A steel box on a vehicle's mast holds a radio whose 2.4 GHz aerial must look forward. Steel blocks the signal, so the front has a round opening, and this part closes it.

From the opening's centre:
- The opening is 84 mm in diameter.
- Four M4 threads sit in the box at the corners of a 108 mm square.
- The box's face ends 66 mm above, below and to one side, and its edges are rounded by 3 mm. On the other side a camera hood begins at 87 mm.
- The aerial, 56 x 56 x 6 mm and 25 g, sticks to the back of this part and must pass through the opening.
- Sun, rain, mud and the odd branch.
- Fifty a year.

The cover must let radio waves through, so metal is out. ASA stands sunlight without turning brittle, and 1.5 mm of it is thin against a wavelength of 125 mm. At fifty a year a mould makes no sense; a flat sheet cut on a CNC router needs none. A laser is out: it melts the edge of ASA, and the fumes contain hydrogen cyanide.

It is 126 mm square. That ends exactly where the box's rounded edges begin, so the sheet lies flat all the way out, and it laps the opening by 21 mm at the narrowest. It stays 24 mm from the camera hood.

Four 4.5 mm holes on the 108 mm square take the M4 screws, each 9 mm from the edges. The middle is left plain, as the aerial is stuck there; its diagonal of 79 mm passes the 84 mm opening. The corners are rounded to 2 mm. A branch can crack so thin a sheet, but four screws change it.

CAD program (build123d, mm):

```python
"""Box cover."""

from functools import cache
from itertools import product as each
from build123d import *

SIDES = (-1, 1)  # either side of the middle, across and up
CUT = Mode.SUBTRACT
CLEAR = {3: 3.4, 4: 4.5, 5: 5.5, 6: 6.6, 8: 9, 10: 11, 12: 12.5, 16: 16.5}  # clearance holes
SHEET_T = 1.5
COVER = 126
COVER_PITCH = 108


def pierce(points, d):
    """Holes in the sketch at hand."""
    with Locations(*points):
        Circle(d / 2, mode=CUT)


COVER_HOLES = [(a * COVER_PITCH / 2, b * COVER_PITCH / 2) for a, b in each(SIDES, SIDES)]


@cache
def make_box_cover():
    """Of plastic, as the front aerial looks through it."""
    with BuildPart() as cover:
        with BuildSketch():
            RectangleRounded(COVER, COVER, 2)
            pierce(COVER_HOLES, CLEAR[4])
        extrude(amount=SHEET_T)
    return cover.part


result = make_box_cover()
```
